Fan wheel stubs, 6 mm across, run at 1,350 rpm in oil-impregnated bronze bushes. The bush is a barrel cut from a 13 mm ball, 7 mm long. It must be able to swivel until it lines up with the stub, but must not spin or rattle, and little vibration should reach the casing.

Design the piece between bush and holder. Taking the end panel's flat face as datum, the bush's centre is 4 mm out. The holder is a steel cup, 17 mm in inside diameter and 8 mm deep, with a 2 mm radius at its inner corner and an 8 mm hole in its floor. It is screwed down over the piece. The panel has a 10 mm slot behind it.

The stub's load is about 2.5 N. Expect traces of oil and 0 to 40 °C. We use 16,000 a year.

Swivelling, damping and grip all point to rubber, and the oil from the bush points to NBR. The load doesn't matter for strength: 2.5 N on the bush's 13 × 7 mm is under 0.03 MPa.

The seat is a ring 8 mm long, so it fills the cup's depth. Its outside is 17.3 mm, which the 17 mm cup squeezes. Inside is a ball-shaped pocket of 12.6 mm for the 13 mm bush. The two squeezes hold the bush without rattle and keep it from spinning, while the ball shape lets it tilt.

The openings at both ends are 10.6 mm, so the stub passes freely and the pocket still wraps round the bush. One outer edge has a 2 mm radius to match the cup's corner.

It is compression moulded round a core with a ball on it. To come off, the opening stretches from 10.6 to 12.6 mm, about 19%, which rubber takes easily.

The model, in FreeCAD:

```python
"""Bearing seat."""

import FreeCAD as App
import Part
from FreeCAD import Vector

BUSH_D = 13
CUP_D = 17
CUP_L = 8
CUP_DRAW = 2
CUP_MOUTH = 10

bush = Part.makeSphere(BUSH_D / 2 - 0.2, Vector(0, 0, CUP_L / 2))

seat = Part.makeCylinder((CUP_D + 0.3) / 2, CUP_L)  # 0.3 larger than its holder
top_edges = [e for e in seat.Edges if e.BoundBox.ZMin > CUP_L - 0.01]
seat = seat.makeFillet(CUP_DRAW, top_edges)
seat = seat.cut(bush)
seat = seat.cut(Part.makeCylinder((CUP_MOUTH + 0.6) / 2, CUP_L))

result = seat
Part.show(result)
```
